- Divides a transformer's wiring room from the hot potting above, and holds the leads in place. The potting takes their pull.
- Datum: the plate's upper face, at the case's centre; y across, z to the front.
- Case: 277 × 245 mm inside. Flanges line its sides for the rearmost 16.5.
- 1/4-20 screws come through the sides 11 below the datum, z ±84.
- Foam starts 4 above.
- Eight leads pass at y ±57, z ±90 and y ±45, z ±103, in grommets made for a 10 mm hole in 1.5 panel, with 2 mm rims.
- Ties 3.6 wide hold five leads at (y, z) −57, 19; −45, 34; 0, 4; 45, 19; 57, 34.
- It enters from below, past a stud 25.4 high on the back with a hook from y 68 to 102, and nuts 4.8 high on the front at y ±126.
- Yearly need: 2,000.

A plate beside hot potting has to keep its shape and carry grommets made for a 1.5 mm panel, so I use 1.5 mm galvanised steel, laser-cut, folded and powder coated.

The plate is 276.1 × 243.8, which leaves 0.45 at each side and 0.6 at front and back for scatter in the folds and for paint. Two side flanges, 22 deep, take the screws; their 8 mm holes locate weld nuts. They point down into the wiring room, clear of the foam. At the rear they stop short of the case's own flanges.

Each tie passes through two slots of 6 × 3 and round the 6 mm bridge between them, so no separate clip is needed.

The plate must slide in past parts already fitted. A notch 38 wide and 27.4 deep clears the stud's tip by 2.6. The front corners are cut back 6, which clears the cover's nuts by 1.8.

CAD program (build123d, mm):

```python
"""Barrier plate."""

import math
from collections import namedtuple
from build123d import *

WIDTH = 280
DEPTH = 248
STAND_OFF = 57  # air space between wall and back
SHEET = 1.5
BEND_R = 3  # inside radius of the case's folds
FOLD = BEND_R + SHEET
PAN_PLAY, PAN_DEPTH_PLAY = 0.45, 0.6  # each side of the screwed pans, for the folds' scatter and the paint
MID_Z = STAND_OFF + DEPTH / 2
INNER_W, INNER_D = WIDTH - 2 * SHEET, DEPTH - 2 * SHEET
BACK_FLANGE = 18  # spot welded to the case's sides, along the wiring room too
PAN_W, PAN_D = INNER_W - 2 * PAN_PLAY, INNER_D - 2 * PAN_DEPTH_PLAY
PAN_FLANGE, PAN_R = 22, 1.5  # a tight fold keeps clear of the weld nuts
PAN_FLANGE_Z = BACK_FLANGE + 1 - DEPTH / 2  # the side flanges begin 1 in front of the back's
BARRIER_X = 152  # the barrier plate's face toward the potting
PAN_SCREW_X, PAN_SCREW_PITCH = 11, 168
COVER_SCREW_Y = 126
WELD_NUT_HOLE = 8
NUT_NOTCH_Y, NUT_NOTCH_H = COVER_SCREW_Y - 8, 6  # the plate goes in past the cover's nuts
PACKET = 1.1
PACKETS = 115
STACK = PACKET * PACKETS
PRIMARY_WIRE, SECONDARY_WIRE = (4.5, 2.8), (5.6, 2)  # enamelled aluminium, wide and thick
SECONDARY_STRANDS = 2  # side by side, in four layers of nine turns
STACK_PLAY = 1.75  # in the tube, front and back: room to lace a stack that is 2.7% loose
BUILD = {"tube": 3, "inner secondary": 10, "paper": 0.5, "outer secondary": 10, "barrier": 4, "primary": 20, "wrap": 0.5}
TAP_Y, TAP_LEGS, TAP_WRAP_T = 14, 2, 0.4
TAP_HUMP = PRIMARY_WIRE[1] + 2 * TAP_WRAP_T
TAIL_Y = 7
LOW_EXIT, HIGH_EXIT = (57, 90), (45, 103)  # across and outward from the coil's axis
H_LEAD_D, X_LEAD_D = 5.5, 6.5
GROMMET_HOLE = 10
TIE_X, TIE_TO_LOOP = BARRIER_X - SHEET - X_LEAD_D / 2, 30
TIE_SLOT, TIE_SLOT_PITCH = (6, 3), 9
LOOP_W = 40
OUTER_END_Y = LOW_EXIT[0] + LOOP_W
NEUTRAL_Z, LOOP_STEP = STAND_OFF + 188, 15  # the loops of X2 and X3; those of X1 and X4 lie a step behind, and the earth lead's two
STUD_L = 25.4
STRAP_W = 16
STRAP_Y = 76  # the middle of the strap that earths the core
HOOK_W, HOOK_SLOT = 34, 10  # the strap runs beside the stud, and hooks round it as the core goes home
STRAP_OFFSET = (STRAP_W + HOOK_SLOT) / 2
HOOK_OFFSET = STRAP_OFFSET - (HOOK_W - STRAP_W) / 2
STUD_Y = STRAP_Y + STRAP_OFFSET
STUD_NOTCH_Y, STUD_NOTCH_W, STUD_NOTCH_H = STUD_Y - HOOK_OFFSET, HOOK_W + 4, STUD_L + 2


def under(layer):
    """Build of the coil inside that layer."""
    names = list(BUILD)
    return sum(BUILD[name] for name in names[: names.index(layer)])


def turn_height(layer, wire, outermost):
    """From the coil's axis to the middle of a winding's first or last layer, at the coil's head."""
    inside = STACK / 2 + STACK_PLAY + under(layer)
    return inside + (BUILD[layer] - wire[1] / 2 if outermost else wire[1] / 2)


def on_head(end, x, across, height):
    """A point on that end's head and side of the coil, from the coil's middle."""
    return Vector(x, end.side * across, height).rotate(Axis.X, end.head)


def tie_at(loop):
    """The middle of a lead where it is tied to the barrier plate."""
    return Vector(TIE_X, loop.y, loop.z - TIE_TO_LOOP)


WireEnd = namedtuple("WireEnd", "head side y height exit wire wires lead")
FRONT_HEAD, BACK_HEAD = 0, 180
LAST_LAYER = turn_height("primary", PRIMARY_WIRE, True)
H_ENDS = [
    WireEnd(FRONT_HEAD, -1, 0, turn_height("primary", PRIMARY_WIRE, False), LOW_EXIT, PRIMARY_WIRE, 1, H_LEAD_D),
    WireEnd(FRONT_HEAD, -1, TAP_Y, LAST_LAYER + TAP_WRAP_T, HIGH_EXIT, PRIMARY_WIRE, TAP_LEGS, H_LEAD_D),
    WireEnd(FRONT_HEAD, 1, TAP_Y, LAST_LAYER + TAP_WRAP_T, LOW_EXIT, PRIMARY_WIRE, TAP_LEGS, H_LEAD_D),
    WireEnd(FRONT_HEAD, 1, 0, LAST_LAYER + TAP_HUMP, HIGH_EXIT, PRIMARY_WIRE, 1, H_LEAD_D),
]
X_ENDS = [
    WireEnd(BACK_HEAD, side, TAIL_Y, turn_height(layer, SECONDARY_WIRE, finish), way_out, SECONDARY_WIRE, SECONDARY_STRANDS, X_LEAD_D)
    for layer, way_out in (("inner secondary", LOW_EXIT), ("outer secondary", HIGH_EXIT))
    for side, finish in ((1, False), (-1, True))
]
LEADS = [(at.Y, MID_Z + at.Z, end.lead) for end in H_ENDS + X_ENDS for at in [on_head(end, 0, *end.exit)]]
Loop = namedtuple("Loop", "y end_y z")
LINE_END, NEUTRAL_END = (OUTER_END_Y, NEUTRAL_Z - LOOP_STEP), (X_LEAD_D / 2, NEUTRAL_Z)
X_LOOPS = [Loop(y, math.copysign(end_y, y), z) for (y, _, _), (end_y, z) in zip(LEADS[4:], (LINE_END, NEUTRAL_END, NEUTRAL_END, LINE_END))]
EARTH_LOOP = Loop(0, -LOOP_W, NEUTRAL_Z - 2 * LOOP_STEP)


def folded(plane, points, thickness=SHEET, radius=BEND_R):
    """Section of folded sheet whose middle runs through the points."""
    with BuildSketch(plane) as section:
        with BuildLine():
            FilletPolyline(*points, radius=radius + thickness / 2)
        trace(line_width=thickness)
    return section.sketch


def passing_notches(width=PAN_W):
    """Let the plate go in past the earth stud, its strap and the cover's nuts."""
    with BuildSketch(Plane.YZ) as notches:
        with Locations((STUD_NOTCH_Y, -PAN_D / 2)):
            RectangleRounded(STUD_NOTCH_W, 2 * STUD_NOTCH_H, BEND_R)
        with GridLocations(width, 0, 2, 1), Locations((0, PAN_D / 2)):
            Rectangle(width - 2 * NUT_NOTCH_Y, 2 * NUT_NOTCH_H)
    return notches.sketch


def pan(way, four_flanges):
    """A plate across the case, its outer face on x = 0, with flanges that point that way along x."""
    half_w, half_d = PAN_W / 2, PAN_D / 2
    face, tip, wall = way * SHEET / 2, way * PAN_FLANGE, half_w - SHEET / 2
    low, high = PAN_FLANGE_Z, half_d - FOLD
    with BuildPart() as part:
        if four_flanges:
            top = half_d - SHEET / 2
            extrude(folded(Plane.XZ, [(tip, -top), (face, -top), (face, top), (tip, top)], radius=PAN_R), half_w - FOLD, both=True)
        else:
            with Locations((face, 0, 0)):
                Box(SHEET, 2 * (half_w - FOLD), 2 * half_d)
        channel = [(tip, -wall), (face, -wall), (face, wall), (tip, wall)]
        extrude(folded(Plane.XY.offset(low), channel, radius=PAN_R), high - low, dir=(0, 0, 1))
        with BuildSketch(Plane.XZ), Locations((way * PAN_SCREW_X, 0)), GridLocations(0, PAN_SCREW_PITCH, 1, 2):
            Circle(WELD_NUT_HOLE / 2)
        extrude(amount=half_w, both=True, mode=Mode.SUBTRACT)
    return part.part


def lead_cutouts():
    """The grommets' holes, and a slot on each side of each tie's bridge."""
    with BuildSketch(Plane.YZ) as cutouts:
        with Locations(*[(y, z - MID_Z) for y, z, _ in LEADS]):
            Circle(GROMMET_HOLE / 2)
        with Locations(*[(loop.y, tie_at(loop).Z - MID_Z) for loop in (*X_LOOPS, EARTH_LOOP)]), GridLocations(TIE_SLOT_PITCH, 0, 2, 1):
            SlotOverall(*TIE_SLOT, rotation=90)
    return cutouts.sketch


with BuildPart() as part:
    add(pan(-1, four_flanges=False))
    extrude(lead_cutouts(), -SHEET, mode=Mode.SUBTRACT)
    extrude(passing_notches(), -PAN_FLANGE, mode=Mode.SUBTRACT)

result = part.part
```
